Design the lid over the hub of a six-armed aircraft. It keeps rain and dust off batteries and avionics, and must let their heat out.

Heights are from the lower deck's inner face, positions from the hub's centre with the nose toward −y. Without the tongues that run out under the arms, the deck is about 402 x 404 mm, with a flat 201 mm out across each arm. An upper deck at 60 to 62.5 mm has the same outline, 6.5 mm further in. Six arms leave at 60 degree steps, the first along x. They are 66 mm wide, and their screw heads reach 65 mm.

Posts at nose and tail have outer faces at y ±196 and take M4 screws at 17 and 42 mm; the lower ones have 2 mm spacers. Battery handles reach 92 mm at x ±76. The autopilot's middle, 38 x 38 mm at the centre, reaches 105.5 mm and must be reachable with the lid on. A separate cover, about 150 mm wide, will close the top, 5.8 mm above the lid on a strip of filter foam that lets air through, with 3 mm screws at (±46, 100), (0, −79) and (±76, −120).

We build 100 a year.

A large thin shell at 100 a year suits vacuum forming: one raised tool, no closed mould. I use ABS with a 1.7 mm wall. The skirt leans in 3 degrees so that it leaves the tool, and a rounded shoulder leads into a crown 106 mm high.

The crown clears the battery handles, but its inner face is at 104.3 mm, just under the autopilot's top. A 76 x 140 mm window lets the autopilot through and gives access to it.

Six notches, 72 mm wide and 74 mm high, pass the arms with 3 mm on each side and 9 mm over the screw heads. Warm air leaves through the window, six short slots and two long ones, each 5.5 mm wide. The slots lie outside the cover and face the sky, and the short ones reach 7 mm over the batteries' outer edges, where bare slots would let rain fall. So each side has an ABS hood bonded over its four slots, 6 mm above them, reaching 10 mm past them all round and open only along its low outer side. That opening, 190 x 6 mm or 1,140 mm2, is larger than the 770 mm2 of slots under it. The hoods reach 114 mm and stand 14 mm clear of the cover. Dust would still blow in through the slots and the gaps round the arms, so I stick filter foam like the cover's into the hoods' open sides and those gaps. The foam slows the air, so the batteries' and avionics' temperatures must be measured with it in place, on the ground, before the first flight. The foam is cut from strip, and the program leaves it out.

Window, notches, slots and the crown's five 3.4 mm screw holes are routed after forming. The skirt's four 4.5 mm holes are drilled in a jig. A second, small tool forms both hoods; they are bonded on with ABS cement, and a bead of it round their feet keeps out water that runs down the crown. Paint protects the ABS from sunlight. The foam is stuck in after painting.

CAD program (CadQuery, mm):

```python
"""Canopy. The lower deck's inner face, from which the brief gives heights, is at z = 603."""

import math
import cadquery as cq

CLEAR = {3: 3.4, 4: 4.5, 5: 5.5, 6: 6.6}  # ISO 273 medium
SIDES = (1, -1)
ARM_COUNT = 6
ARM_Z = 628
ROOT_LOW = -25
DECK_LOW = ARM_Z + ROOT_LOW
HUB_CORNERS = [(52, -201), (150, -144), (163, -92), (200, -55)]  # one quarter
HUB_ROUND = 14
POST_SCREW_ZS = (645, 620)
CANOPY_WALL, CANOPY_DRAFT = 1.7, 3
SHOULDER_Z, BROW_Z, CROWN_Z, SHOULDER_ROUND, SHOULDER_TURN = 689, 701, 709, 8, 70
BROW_CORNERS = [(44, -162), (128, -122), (141, -84), (146, -50)]
CROWN_CORNERS = [(38, -144), (90, -128), (97, -84), (99, -48)]
NOTCH_W, NOTCH_R, NOTCH_Z = 72, 178, 677
GILL_X, GILL_YS, GILL_L, GILL_W, GILL_ANGLE = 118, (-20, 16, 52), 26, 5.5, -35
LONG_GILL_AT, LONG_GILL_L, LONG_GILL_ANGLE = (123, -76), 66, -82
COVER_SCREWS = [(s * 46, 100) for s in SIDES]
COVER_FEET = [((0, -79), (0, -71.5)), *[((s * 76, -120), (s * 72, -111.5)) for s in SIDES]]
CROWN_WINDOW = (76, 140, 22)  # width, length, y
HOOD_XS, HOOD_YS, HOOD_RISE, HOOD_ROUND = (93, 141), (-122, 74), 6, 6  # 10 past the slots all round, after wall and draft


def polar(r, angle):
    return r * math.cos(math.radians(angle)), r * math.sin(math.radians(angle))


def slope(angle):
    return math.tan(math.radians(angle))


def inset(corners, by):
    """The corners of an anticlockwise outline, with every side moved in."""
    moved = []
    for a, b, c in zip(corners[-1:] + corners, corners, corners[1:] + corners[:1]):
        m, n = (cq.Vector(p[1] - q[1], q[0] - p[0]).normalized() for p, q in ((a, b), (b, c)))
        shift = (m + n) * (by / (1 + m.dot(n)))
        moved.append((b[0] + shift.x, b[1] + shift.y, *(r - by * math.copysign(1, m.cross(n).z) for r in b[2:])))
    return moved


def outline(corners, z):
    """A closed wire at height z from (x, y) or (x, y, radius) corners."""
    points, ends = [cq.Vector(c[0], c[1]) for c in corners], []
    for k, (b, corner) in enumerate(zip(points, corners)):
        if len(corner) == 2:
            ends.append([b])
            continue
        r = corner[2]
        u, v = (points[k - 1] - b).normalized(), (points[(k + 1) % len(points)] - b).normalized()
        half = u.getAngle(v) / 2
        ends.append([b + u * (r / math.tan(half)), b + (u + v).normalized() * (r / math.sin(half) - r), b + v * (r / math.tan(half))])
    wire = cq.Workplane("XY", origin=(0, 0, z)).moveTo(ends[0][0].x, ends[0][0].y)
    for k, (start, *arc) in enumerate(ends):
        if k:
            wire = wire.lineTo(start.x, start.y)
        if arc:
            wire = wire.threePointArc(*arc)
    return wire.close().val()


def loft(rings, ruled=True):
    """A solid through (corners, z) rings."""
    return cq.Workplane(obj=cq.Solid.makeLoft([outline(corners, z) for corners, z in rings], ruled))


def all_round(quarter):
    half = quarter + [(x, -y) for x, y in quarter[::-1]]
    return half + [(-x, y) for x, y in half[::-1]]


def hub_outline(by=0.0):
    return inset([(*p, HUB_ROUND) for p in all_round(HUB_CORNERS)], by)


def canopy_body(wall, skirt=0.0):
    """The canopy's outside, or with wall its inside; skirt lengthens it downward."""
    lean, r, centre = slope(CANOPY_DRAFT), SHOULDER_ROUND - wall, SHOULDER_Z - SHOULDER_ROUND
    arc = [polar(r, CANOPY_DRAFT + k * SHOULDER_TURN / 3) for k in range(4)]
    shoulder = [(hub_outline(SHOULDER_ROUND + (centre - DECK_LOW) * lean - out), centre + up) for out, up in arc]
    top = [(inset([(*p, HUB_ROUND) for p in all_round(corners)], by * wall), z - wall) for corners, by, z in ((BROW_CORNERS, 0.1, BROW_Z), (CROWN_CORNERS, 0.05, CROWN_Z))]
    return (
        loft([(hub_outline(wall - skirt * lean), DECK_LOW - skirt), shoulder[0]])
        .union(loft(shoulder, ruled=False))
        .union(loft([shoulder[-1], *top]))
    )


CANOPY_SCREWS = [(0, s * (-HUB_CORNERS[0][1] - (z - 3.8 - DECK_LOW) * slope(CANOPY_DRAFT)), z) for z in POST_SCREW_ZS for s in SIDES]
CROWN_HOLES = COVER_SCREWS + [screw for screw, _ in COVER_FEET]


def crown_openings():
    """The cutter for the window and the slots."""
    width, length, y = CROWN_WINDOW
    z, depth = CROWN_Z + 1, SHOULDER_Z - CROWN_Z
    cutter = cq.Workplane("XY", origin=(0, y, z)).rect(width, length).extrude(depth).edges("|Z").fillet(15)
    for s in SIDES:
        gills = (
            cq.Workplane("XY", origin=(0, 0, z))
            .pushPoints([(s * GILL_X, gill_y) for gill_y in GILL_YS])
            .slot2D(GILL_L, GILL_W, s * GILL_ANGLE)
            .extrude(depth)
        )
        long_gill = (
            cq.Workplane("XY", origin=(s * LONG_GILL_AT[0], LONG_GILL_AT[1], z))
            .slot2D(LONG_GILL_L, GILL_W, s * LONG_GILL_ANGLE)
            .extrude(depth)
        )
        cutter = cutter.union(gills).union(long_gill)
    return cutter


def hood_body(wall):
    """The right hood's outside, or with wall the room under it, which runs out through its low outer side."""
    inner, outer, nose, tail, r = HOOD_XS[0] + wall, HOOD_XS[1] + wall, HOOD_YS[0] + wall, HOOD_YS[1] - wall, HOOD_ROUND - wall
    corners = [(inner, tail, r), (inner, nose, r), (outer, nose), (outer, tail)]
    body = loft([(inset(corners, up * slope(CANOPY_DRAFT)), SHOULDER_Z + up) for up in (0, 30)])
    return body.intersect(canopy_body(0).translate((0, 0, HOOD_RISE + CANOPY_WALL - wall)))


def hoods():
    """Formed apart and bonded on over the slots; drawn sunk half a wall into the canopy, to be one with it."""
    return (
        hood_body(0)
        .cut(canopy_body(0).translate((0, 0, -CANOPY_WALL / 2)))
        .cut(hood_body(CANOPY_WALL))
        .mirror("YZ", union=True)
    )


canopy = canopy_body(0).cut(canopy_body(CANOPY_WALL, 10))

notches = (
    cq.Workplane("XY", origin=(0, 0, NOTCH_Z))
    .polarArray(NOTCH_R + 25, 0, 360, ARM_COUNT)
    .rect(50, NOTCH_W)
    .extrude(DECK_LOW - NOTCH_Z - 1)
)
canopy = canopy.cut(notches).cut(crown_openings())

for x, y, z in CANOPY_SCREWS:
    canopy = canopy.cut(cq.Workplane("XZ", origin=(x, y, z)).circle(CLEAR[4] / 2).extrude(math.copysign(4, y)))
canopy = canopy.cut(cq.Workplane("XY", origin=(0, 0, CROWN_Z)).pushPoints(CROWN_HOLES).circle(CLEAR[3] / 2).extrude(-3))

canopy = canopy.union(hoods())  # last, so that the slots' cutter misses them

result = canopy
```
